Design the piece that joins a pruner's flat cutting head to the end of its pole.

Datum: pole axis, x forward from the piece's rear face; y toward the blade; z sideways.

- Pole tube: 21.9 mm outside, with a flat along it at z = −9, ending at x = 46 and pushed rearward. Two 4 mm rivets cross it along z at x = 9 and 39, y = 1.3.
- Drive bar: 5 mm thick, y = −8.4 to −1.4. Its front end carries a 10 mm eye, so it must thread through from the front, rear end first, and slide.
- Links on the bar come back to x = 50, below y = 0.
- Cutting head: a 4.9 mm plate lying against z = −2, its lower edge at y = 14.5. M5 screws at (11, 19.5) and (42, 19.5) hold it; their heads are on the +z side.
- The bar pulls the head rearward with up to 3.2 kN at y = −7.3. The reaction returns through this piece.
- Mass at the pole's tip tires the user. Outdoors; 12,000 a year.

A round socket and a flat flange in one light piece suit an A380 die-casting, with a slide for the socket. The bore is machined to 22.1 mm.

An end wall, 2.7 mm thick at the rim, stops the tube, so thrust goes into its end face and not into the rivets. The opening for the bar is 8.2 × 6.2 mm with R1.2 corners, since sharp ones would start cracks.

The flange is 7 mm thick. Three pockets cut it to 4 mm and leave ribs between them, and the outer two seat the screw heads.

The plate lies beside the bar's plane, so the pull also bends the flange against the socket. The plain socket wall is 1.95 mm. On the plate's side a saddle thickens it to as much as 3.45 mm, with an R1.2 root from the rear to x = 28, and gives the rivet heads a flat seat. Its side stops 1.2 mm short of the plate's edge, but the root radius ends only 0.05 mm from it and the screw holes allow 0.3 mm of play, so that edge of the plate needs a 0.5 mm chamfer to seat flat. Ahead of x = 28, and all along the +z side, the flange meets the plain wall, where sharp corners could start cracks, so the root is R1.2 there too. Ahead of x = 28 it ends 0.6 mm from the plate's edge, more than the play. Over the last 1 mm, where the socket's front rim rounds away, the root leaves a step on each side, up to 0.5 mm high; their sharp inner corners must be rounded too before the die is made. Full-load stress along the whole root, on both sides, needs testing.

The model, in CadQuery:

```python
"""Bracket."""

import cadquery as cq

INNER_END = 1616
DIE_DRAFT = 1.5
BAR_T = 5
BAR_LOW = -8.4
BAR_TOP = -1.4
HOOK_FACE = -2
BRACKET_X, BRACKET_D, BRACKET_L, BRACKET_BORE = 1570, 26, 49, 22.1
FLANGE = [(1, 8), (1, 28.5, 6), (36, 30.5, 40), (50.5, 35, 3), (48.5, 8)]
FLANGE_TOP, FLANGE_FLOOR = 5, 2
FLANGE_SECTION = [(9.5, 6.95), (10.95, 6.95), (12.15, FLANGE_TOP, 1.2), (40, FLANGE_TOP), (40, HOOK_FACE), (13, HOOK_FACE, 1.2),
                  (12.3, -4.1), (9.5, -4.1)]  # y, z; rounds the flange's root into the plain wall on both sides
BRACKET_BACK, MOUTH_R = 14.5, 1.2  # the socket's flat face on the plate's side, measured toward -z; corners of the bar's way through its end wall
SADDLE = [(-12, 0), (16, 0), (16, HOOK_FACE), (13.3, HOOK_FACE, 1.2), (13, -8.5, 3), (6.5, -BRACKET_BACK, 4), (-4.5, -BRACKET_BACK, 4),
          (-10, -8)]  # y, z; thickens the socket's wall on the plate's side, which the flange bends, and rounds the rear part of the flange's root
SADDLE_PLAN = [(1, -13), (47, -13), (47, 6, 3), (31, 8, 5), (27, 17), (1, 17)]  # it carries both rivets' heads
RECESSES = [(5, 16.5, 26.5), (18.5, 32, 27.5), (34.5, 47, 29)]  # from x, to x, top
HOOK_SCREWS, HOOK_SCREW_HOLE = [(11, 19.5), (42, 19.5)], 5.3
BRACKET_RIVETS = [(9, 1.3), (39, 1.3)]
BRACKET_RIVET_HOLE = 4.2


def outline(corners):
    """A face from corners (x, y) or (x, y, radius)."""
    points = [c[:2] for c in corners]
    face = cq.Sketch().polygon(points + points[:1])
    for x, y, radius in (c for c in corners if len(c) == 3):
        face = face.vertices(cq.selectors.NearestToPointSelector((x, y, 0))).fillet(radius).reset()
    return face


def turned(corners):
    """A solid of revolution about X from corners (place along the axis, radius[, corner radius])."""
    return cq.Workplane("XY").placeSketch(outline(corners)).revolve(360, (0, 0, 0), (1, 0, 0))


def bracket_core():
    """The socket as cast, and the mouth that the drive bar passes."""
    depth = INNER_END - BRACKET_X - 0.3
    socket = turned([(-1, 0), (-1, BRACKET_BORE / 2 - 0.3), (depth, BRACKET_BORE / 2 - 1.3), (depth, 0)])
    mouth = (
        cq.Workplane("YZ", origin=(depth, (BAR_TOP + BAR_LOW - 0.4) / 2, 0))
        .placeSketch(cq.Sketch().rect(BAR_TOP - BAR_LOW + 1.2, BAR_T + 1.2).vertices().fillet(MOUTH_R))
        .extrude(4.5, taper=DIE_DRAFT)
    )
    return socket.union(mouth)


def bracket_casting():
    r = BRACKET_D / 2
    # drawn 3 too high on each side, then cut to the section with its rounded root
    flange = cq.Workplane("XY").placeSketch(outline(FLANGE)).extrude(FLANGE_TOP + 3, taper=3)
    flange = flange.union(cq.Workplane("XY").placeSketch(outline(FLANGE)).extrude(HOOK_FACE - 3, taper=3))
    flange = flange.intersect(cq.Workplane("YZ").placeSketch(outline(FLANGE_SECTION)).extrude(60))
    for x0, x1, top in RECESSES:
        recess = (
            cq.Workplane("XY", origin=((x0 + x1) / 2, (r + 1 + top) / 2, FLANGE_FLOOR))
            .placeSketch(cq.Sketch().rect(x1 - x0, top - r - 1).vertices().fillet(2))
            .extrude(4, taper=-5)
        )
        flange = flange.cut(recess)
    flange = flange.edges(
        cq.selectors.BoxSelector((0, 0, FLANGE_FLOOR - 0.01), (60, 40, FLANGE_FLOOR + 0.01))
    ).fillet(0.6)

    barrel = turned([(0, 0), (0, r, 1), (BRACKET_L - 0.4, r, 1.5), (BRACKET_L + 0.2, 0)])
    saddle = (
        cq.Workplane("YZ").placeSketch(outline(SADDLE)).extrude(BRACKET_L)
        .intersect(cq.Workplane("XY").placeSketch(outline(SADDLE_PLAN)).extrude(-BRACKET_BACK - 1, taper=3))
    )
    return flange.union(barrel).union(saddle).cut(bracket_core())


above = cq.Workplane("XY", origin=(0, 0, 20))
result = (
    bracket_casting()
    .copyWorkplane(cq.Workplane("YZ"))
    .circle(BRACKET_BORE / 2)
    .cutBlind(INNER_END - BRACKET_X)
    .copyWorkplane(above)
    .pushPoints(HOOK_SCREWS)
    .hole(HOOK_SCREW_HOLE, 40)
    .copyWorkplane(above)
    .pushPoints(BRACKET_RIVETS)
    .hole(BRACKET_RIVET_HOLE, 40)
)
```
